Lower leg of a toy robot, which also forms half of the truck's bed and carries a rear wheel. Sizes in mm from the sole's front inner corner: out (away from the other leg), back, up.

- Knee: 2.5 pin at 21.5 out, 18 back, 69.5 up. The thigh's eye is about 13 across and 15 wide, with an 8 × 1.5 O-ring on its outer face, squeezed to 1.15. It bends from 0 to 100° and needs stops.
- Wheel: 60 across, 25 wide, inner edge 34.5 out, with the hub sunk 1.65 behind it; 3.0 axle at 16.5 back, 61 up. Up to 25 N.
- Foot: 39.2 wide, on a 2.5 pin at 25 out, 5 back, 5 up. It folds 90°. A 2 × 1.5 O-ring on the pin lies in an open pocket, 4.7 across, in the foot's inner side, and this part must shut it in. Its tail, 16 wide, must bear on this part when standing.
- As a truck: a fork 2.15 wide on the chest takes an edge of this part at 49 back, 57.5 up.
- The robot stands on two of these. 60,000 a year.

Standing needs a long sole and the truck needs a closed bed, so I make one wedge-shaped ABS shell, 50 wide, 60 long at the sole and 77 high. It is open behind, where the core leaves the mould. Walls are 1.7.

Beside the wheel the shell narrows to a tower that ends 32.5 out, with 1.8 of room round the tyre. The axle passes through the tower's outer wall and ends in a thickened cheek on the inner wall. With two supports some 20 apart, it stays square under 25 N.

The knee's eye lies between a cheek and a pad, whose ramps press the O-ring home. A tab on the top wall stops the straight leg, and the inner wall's scooped edge stops the bent one. The same 1.7 edge drops into the chest's fork.

The foot stands in a window in the front. Behind it the sole runs on, so the foot's tail bears on it. The lowest cheek on the inner wall stands some 0.3 from the foot's side, so the 1.5 thick O-ring can't leave its pocket. Pin holes end blind in the inner wall, so none shows there. But the solid cheeks make that wall about 4 thick in three places, against 1.7 beside them. Expect shallow sink marks there, and judge them on the first mouldings.

CAD program (CadQuery, mm):

```python
"""Right shin."""

import math
import cadquery as cq

WALL = 1.7
RIB_DRAFT = 0.6
SHUT_DRAFT = 5
CORNER_R, ROOT_R = 0.9, 0.5  # inside corners: between walls, and at the roots of ribs and bosses
LINE_W, LINE_DEPTH, DOT_D = 0.7, 0.35, 1.7  # moulded panel lines
PIN_SEAT = 2.46
PIN_EYE = 2.7
AXLE_SEAT = 2.96
END_PLAY = 0.25
RING_CORD = 1.5
THRUST_LAND = 0.2
RING_FREE = 0.25
RING_RAMP = (1, 0.55)
LARGE_RING = 8
KNEE_PIN_L = 21.3
TOE_PIN_L = 47.5
LEG_AXLE_L = 47
KNEE = (21.5, 18, 69.5)  # in the shin, whose origin is the sole's front inner corner
LEG_AXLE = (16.5, 61)
TOE_HINGE = (25, 5, 5)
SHIN_BOSS_D = 5.6
CHEEK_H = 5.6
KNEE_EYE = (6.5, 14)
KNEE_DISC = (6.9, 7.75)
SHIN_W, SHIN_TOP, TOWER_X = 50, 77, 32.5
SHIN_FRONT = [(0, 0), (1.2, 30), (9, 77)]  # y, z
SHIN_INNER = [(0, 0), (5.4, 48), (11.6, 77)]  # x, z
SHIN_REAR = [(60, 0), (53, 48), (48, 60), (37, 77)]  # y, z
SHIN_SCOOP = [(13, 77), (23, 73.5), (28, 65.2), (40, 60.3), (50, 57.2)]  # the inner wall's top edge, which stops the knee
SHIN_LEDGE, ARCH_REAR, ARCH_GAP = 30.5, 38, 1.8
TOE_WINDOW = [(19.9, -2), (19.9, 5), (21.5, 5), (17.4, 25)]  # x from the toe's middle, z
TOE_NOTCH_Y = 2 * TOE_HINGE[1] + 0.1  # the window runs on into the sole
KNEE_PLATE = (15.5, 31, 41, 50, 65.5, 3)  # x from and to; z of the ramp's foot, its head and the top; rise
SHIN_TAB = (16.5, 27.5, 2.2)  # x from and to, height
SHIN_LINES = [[(7.6, 49), (7, 36)], [(11, 49), (10.2, 30.5)], [(10.6, 39), (13.4, 35.5)], [(19.5, 40), (19.5, 34.5), (16.8, 31.7), (16.8, 27.6)], [(24.5, 40), (24.5, 30.6)], [(29.4, 40), (29.4, 28.6)]]
SHIN_BELT, KNEE_NOTCH_Z = [(6.6, 49), (15, 49)], 60  # the level line beside the knee plate; the nick in each of the plate's edges
SHIN_SIDE_LINES = [[(10, 8), (10, 20), (18, 26)], [(18, 8), (18, 15), (40, 15)], [(26, 22), (44, 22)], [(24, 8), (50, 8)]]
TOE_RIM = (19.6, -27, 3)  # half width, front, height
LEG_WHEEL = (30, 25, 18.6, 34.5)
TYRE_WEB = 3
HUB_SUNK = 1.65


def across(axis, at):
    """The sketch plane square to an axis. Its coordinates are (y, z) for x, (x, z) for y and (x, y) for z."""
    return cq.Plane.named({"x": "YZ", "y": "XZ", "z": "XY"}[axis], along(axis, at))


def along(axis, length):
    return cq.Vector(*(length * (axis == name) for name in "xyz"))


def whole(half):
    """An outline that is symmetric about u = 0, from its right half."""
    return [*half, *((-u, v) for u, v in half[::-1] if u)]


def traces(lines, dots=True):
    """Fine lines along the given points, each with a dot at its end."""
    sketch = cq.Sketch()
    for line in lines:
        for a, b in zip(line, line[1:]):
            angle = math.degrees(math.atan2(b[1] - a[1], b[0] - a[0]))
            sketch = sketch.push([((a[0] + b[0]) / 2, (a[1] + b[1]) / 2)]).rect(math.dist(a, b) + LINE_W / 2, LINE_W, angle)
        if dots:
            sketch = sketch.push([line[-1]]).circle(DOT_D / 2)
    return sketch.clean()


def pad(u0, u1, v0, v1, axis, start, end, lean):
    """A rectangle extruded along an axis; its sides lean in by the draft from start to end."""
    plane = across(axis, start)
    way = along(axis, 1 if end > start else -1)
    tilt = way * slope(lean)
    low, high = plane.toWorldCoords((u0, v0)), plane.toWorldCoords((u1, v1))
    return block([facing(low, tilt - plane.xDir), facing(low, tilt - plane.yDir), facing(high, tilt + plane.xDir), facing(high, tilt + plane.yDir),
                  facing(low, way * -1), facing(low + along(axis, end - start), way)])


def post(at, axis, start, end, d, lean=0):
    """A round boss or hole, d across at its start."""
    foot, way = across(axis, start).toWorldCoords(at), along(axis, end - start)
    length = abs(end - start)
    if lean:
        return cq.Workplane(obj=cq.Solid.makeCone(d / 2, d / 2 - length * slope(lean), length, foot, way))
    return cq.Workplane(obj=cq.Solid.makeCylinder(d / 2, length, foot, way))


def brick(x0, x1, y0, y1, z0, z1):
    return cq.Workplane().box(x1 - x0, y1 - y0, z1 - z0, centered=False).translate((x0, y0, z0))


def facet(corners, out):
    """The plane through three corners, facing the way of out."""
    a, b, c = (cq.Vector(*corner) for corner in corners)
    normal = (b - a).cross(c - a)
    return facing(a, normal if normal.dot(cq.Vector(*out)) > 0 else normal * -1)


def facing(point, normal):
    return cq.Plane(point, normal=normal)


def offset(plane, distance):
    return facing(plane.origin + plane.zDir * distance, plane.zDir)


def slope(degrees):
    return math.tan(math.radians(degrees))


def block(walls, ends=(), inset=0, past=0):
    """A block trimmed to facets. Walls move in by inset, open ends move out by past."""
    body = cq.Workplane().box(500, 500, 500)
    for plane in [offset(p, -inset) for p in walls] + [offset(p, past) for p in ends]:
        body = body.cut(cq.Workplane(plane).rect(2000, 2000).extrude(1000))
    return body


def touches(shape, at):
    return any(solid.isInside(at, 0.01) for solid in shape.solids().vals())


def round_inside(piece, radius, keep=lambda c: True, longer=0):
    """Rounds the sharp inside corners of the piece that are longer than a given length, and whose middle passes the test."""
    solid = piece.solids().val()
    corners = []
    for edge in solid.Edges():
        faces = edge.ancestors(solid, "Face").Faces()
        middle = edge.positionAt(0.5)
        if len(faces) == 2 and edge.Length() > longer and keep(middle):
            a, b = (face.normalAt(middle) for face in faces)
            if a.getAngle(b) > math.radians(40) and solid.isInside(middle + (a - b) * 0.02):
                corners.append(edge)
    return cq.Workplane(obj=solid).newObject(corners).fillet(radius)


def blend(piece, rib, radius=ROOT_R, keep=lambda c: True, longer=0):
    """Joins a rib to the piece, and rounds its roots."""
    return round_inside(piece.union(rib), radius, lambda c: keep(c) and touches(rib, c), longer)


def shin_inner():
    """The inner wall's lower and upper face."""
    return [facet([(a[0], 0, a[1]), (b[0], 0, b[1]), (a[0] - slope(RIB_DRAFT), 1, a[1])], (-1, 0, 0)) for a, b in zip(SHIN_INNER, SHIN_INNER[1:])]


def shin_body(inset=0, past=0):
    flare = slope(RIB_DRAFT)
    walls = [facet([(0, *a), (0, *b), (1, *a)], (0, -1, 0)) for a, b in zip(SHIN_FRONT, SHIN_FRONT[1:])]
    walls += [*shin_inner(), facing((SHIN_W, 0, 0), (1, -flare, 0.03)), facing((0, 0, 0), (0, -flare, -1))]
    return block(walls, shin_ends(), inset, past)


def shin_ends():
    """The open rear and top."""
    return [*(facet([(0, *a), (0, *b), (1, *a)], (0, 1, 0)) for a, b in zip(SHIN_REAR, SHIN_REAR[1:])), facing((0, SHIN_FRONT[-1][0], SHIN_TOP), (0, 0.08, 1))]


def shin_front():
    return facet([(0, *SHIN_FRONT[1]), (0, *SHIN_FRONT[2]), (1, *SHIN_FRONT[1])], (0, -1, 0))


def knee_plate(inset=0):
    """The raised plate on the shin's front, with a ramp under it."""
    x0, x1, z0, z1, z2, rise = KNEE_PLATE
    front = shin_front()
    walls = [offset(front, rise), facet([(0, 3.1, z0), (1, 3.1, z0), (0, 1.5, z1)], (0, -1, 0)), facing((x0, 0, 0), (-1, -0.1, 0)), facing((x1, 0, 0), (1, -0.05, 0)),
             facing((0, 4, z2), (0, -0.2, 1)), facing((0, 0, z0), (0, -0.1, -1))]
    return block(walls, [facing(offset(front, -1).origin, front.zDir * -1)], inset, inset)


def shin_arch():
    """The wheel's room beside the tower."""
    y = LEG_AXLE[0]
    return [post(LEG_AXLE, "x", TOWER_X, 80, 2 * (LEG_WHEEL[0] + ARCH_GAP), -RIB_DRAFT),
            pad(-10, y, SHIN_LEDGE, 110, "x", TOWER_X, 80, -RIB_DRAFT),
            pad(-10, 90, ARCH_REAR, 110, "x", TOWER_X, 80, -RIB_DRAFT)]


def toe_window():
    x = TOE_HINGE[0]
    half = TOE_WINDOW[0][0]
    window = cq.Workplane(across("y", 3.2)).polyline([(x + u, z) for u, z in whole(TOE_WINDOW)]).close().extrude(6.2)
    return [window, brick(x - half, x + half, 0, TOE_NOTCH_Y, -2, 2.2)]


def sole_ramp():
    """All that lies under the slope on which the sole rises beside the toe's notch."""
    return block([facing((0, TOE_NOTCH_Y, WALL), (0, slope(SHUT_DRAFT), 1))])


def shin_scoop():
    points = [*SHIN_SCOOP, (70, SHIN_SCOOP[-1][1] - 7), (70, 90), (SHIN_SCOOP[0][0], 90)]
    return cq.Workplane(across("x", -20)).polyline(points).close().extrude(KNEE[0] - 5.5 + 20)


def shin_bores():
    """Seats of axle, knee pin and foot pin; each ends blind in the inner wall. The knee pin's knurled tip passes the tower's wall free."""
    axle_tip = LEG_WHEEL[3] + LEG_WHEEL[1] - TYRE_WEB + END_PLAY - LEG_AXLE_L
    return [post(LEG_AXLE, "x", axle_tip - 0.3, 70, AXLE_SEAT), post(KNEE[1:], "x", TOWER_X - KNEE_PIN_L - 0.3, 70, PIN_SEAT), post(KNEE[1:], "x", KNEE[0], 70, PIN_EYE),
            post(TOE_HINGE[1:], "x", SHIN_W - TOE_PIN_L - 0.4, 70, PIN_SEAT)]


def make_left_shin():
    x0, x1, _, z1, z2, rise = KNEE_PLATE
    body, core, skin = shin_body(), shin_body(WALL / 2), shin_body(LINE_DEPTH)
    shin = body.union(knee_plate()).cut(shin_body(WALL, 20))
    shin = round_inside(shin, CORNER_R, lambda c: not x0 - 1 < c.x < x1 + 1 or c.z < SHIN_LEDGE)
    # the top wall with its tab stops the straightened knee
    inner = SHIN_INNER[-1][0] + 1
    shin = shin.union(brick(inner, TOWER_X, 0, SHIN_SCOOP[0][0] - 1, SHIN_TOP - WALL, SHIN_TOP + 1).intersect(body))
    shin = shin.union(pad(*SHIN_TAB[:2], SHIN_FRONT[-1][0] + 0.6, SHIN_SCOOP[0][0] - 1, "z", SHIN_TOP - 1, SHIN_TOP + SHIN_TAB[2], 8))
    # the tower's outer wall, and the ledge that ties it to the arch
    low = LEG_AXLE[1] - LEG_WHEEL[0] - ARCH_GAP
    tower = pad(TOWER_X - 2.6, TOWER_X + 0.7, low - 1.2, 100, "y", 0, 62, RIB_DRAFT).intersect(body)
    shin = blend(shin, tower, keep=lambda c: c.x < TOWER_X - WALL, longer=10)
    ledge = pad(TOWER_X - 1.5, SHIN_W + 2, ARCH_REAR - WALL - 0.3, ARCH_REAR + 1, "y", 30, 62, RIB_DRAFT).intersect(body)
    shin = blend(shin, ledge, radius=CORNER_R, keep=lambda c: c.z < ARCH_REAR, longer=10)
    shin = shin.cut(knee_plate(WALL))
    # cheeks inside the inner wall take the tips of the pins, and a pad in the tower the knee's friction ring
    for (y, z), face, half in ((KNEE[1:], KNEE[0] - KNEE_EYE[1] / 2 - THRUST_LAND - 0.08, CHEEK_H / 2), (LEG_AXLE, 11.8, CHEEK_H / 2 + 0.1), (TOE_HINGE[1:], TOE_HINGE[0] - TOE_RIM[0] - 0.3, 3.6)):
        shin = shin.union(pad(-2, face, z - half, z + half, "y", y + 3.5, -2, -RIB_DRAFT).intersect(core))
    x, y, z = KNEE
    face, half, (long, lead) = x + KNEE_DISC[1] + RING_FREE, LARGE_RING / 2 + RING_CORD, RING_RAMP
    ramps = [facing((face, y + half, z), (-2 * long, lead, 0)), facing((face, y, z + half), (-long, 0.02, lead))]
    knee_pad = block([facing((face, y, z), (-1, slope(RIB_DRAFT), 0)), *ramps, facing((face, y, z - half), (0, slope(RIB_DRAFT), -1)), facing((TOWER_X - 1, 0, 0), (1, 0, 0))])
    shin = shin.union(knee_pad.intersect(core))
    shin = shin.union(sole_ramp().intersect(brick(TOE_HINGE[0] + TOE_WINDOW[0][0], SHIN_W, 0, 20, 0, 5)).intersect(core))
    for room in (*shin_arch(), shin_scoop(), *toe_window()):
        shin = shin.cut(room)
    shin = shin.union(post(LEG_AXLE, "x", TOWER_X - 1, LEG_WHEEL[3] + HUB_SUNK - END_PLAY, SHIN_BOSS_D))
    for bore in shin_bores():
        shin = shin.cut(bore)
    # circuit lines and panels
    front = cq.Workplane(across("y", 8))
    lines = front.placeSketch(traces(SHIN_LINES)).extrude(11).union(front.placeSketch(traces([SHIN_BELT], False)).extrude(11))
    shin = shin.cut(lines.cut(skin).cut(knee_plate()))
    frame = [(x0 + 3, z1), (x0 + 4, z2 - 4), (x1 - 4, z2 - 4), (x1 - 3, z1)]
    nicks = [[(x - 1.6, KNEE_NOTCH_Z), (x + 1.6, KNEE_NOTCH_Z)] for x in (x0, x1)]
    panel = front.placeSketch(traces([frame, *nicks], False)).extrude(11)
    shin = shin.cut(panel.intersect(knee_plate()).cut(block([offset(shin_front(), rise - LINE_DEPTH)])))
    side_lines = cq.Workplane(across("x", -5)).placeSketch(traces(SHIN_SIDE_LINES, False)).extrude(60)
    return shin.cut(side_lines.cut(skin))


result = make_left_shin().mirror("YZ")
```
